- Job: tie two splayed front legs to the underside of a drone's launch rail. This plate covers the legs' front faces; a second plate stands behind them.
- Datum: middle of the rail's underside, x sideways, z up.
- Rail: 6061 aluminium, core 60 mm wide with upright sides. Side ribs begin at z = 53. The plate stays on it for life.
- A carriage passes above z = 40.
- Legs: 60 mm wide, 40 mm deep along the rail, splayed 34° from upright. M8 bolts cross them at (±54, −44) and (±82, −85.5).
- Load: 200 N upward at each foot, 338 mm outboard of the upper bolt. Both plates share it.
- Outdoors, rough handling, 300 a year.

The foot load turns each leg about its upper bolt: 200 N × 338 mm / 50 mm = 1.35 kN at the lower bolt, or 0.68 kN for this plate. In 6 mm plate that is 680 / (8 × 6) = 14 MPa of bearing, so 6 mm is ample.

The plate is laser-cut 6061-T6, which welds to the rail. Welding softens the alloy, but the stress is low. A notch 60.3 mm wide slips over the core from below, and the rail rests on its floor. The two horns beside it rise 28 mm, giving upright edges to weld while staying 12 mm under the carriage.

The four holes are 9 mm, so the M8 bolts pass freely. The lower side edges run square to the legs, 18 mm beyond the lower bolts' centres. Outer corners are rounded to 4 mm for the hands that carry it.

The part in CadQuery (millimetres):

```python
"""Front bracket plate, drawn flat: x sideways, y up, with the rail's underside at y = -392. The face at z = 0 lies against the legs."""

import math

import cadquery as cq

CLEAR = {2.5: 2.9, 3: 3.4, 4: 4.5, 5: 5.5, 6: 6.6, 8: 9, 10: 11}  # ISO 273
RAIL_TOP = -293
RAIL_H = 99
CORE_W = 60
RAIL_BOTTOM = RAIL_TOP - RAIL_H
PLATE_T = 6
LEG_SPLAY = 34
LEG_PIVOT = (54, -436)
LEG_BOLTS = (0, 50)


def symmetric(points):
    return [*points, *((-x, y) for x, y in reversed(points))]


def leg_point(side, down, out=0):
    splay = math.radians(LEG_SPLAY)
    x = LEG_PIVOT[0] + out * math.cos(splay) + down * math.sin(splay)
    y = LEG_PIVOT[1] + out * math.sin(splay) - down * math.cos(splay)
    return side * x, y


LEG_BOLT_SPOTS = [leg_point(side, down) for side in (-1, 1) for down in LEG_BOLTS]


def bracket_outline():
    points = symmetric([leg_point(1, 68, -34), leg_point(1, 68, 30), (62, RAIL_BOTTOM), (48, RAIL_BOTTOM + 28)])
    return cq.Sketch().polygon([*points, points[0]]).vertices().fillet(4)


rail_notch = (
    cq.Workplane("XY", origin=(0, RAIL_BOTTOM, 0))
    .box(CORE_W + 0.3, -RAIL_BOTTOM, PLATE_T, centered=(True, False, False))
)
holes = cq.Workplane("XY").pushPoints(LEG_BOLT_SPOTS).circle(CLEAR[8] / 2).extrude(PLATE_T)

result = (
    cq.Workplane("XY")
    .placeSketch(bracket_outline())
    .extrude(PLATE_T)
    .cut(rail_notch)
    .cut(holes)
)
```
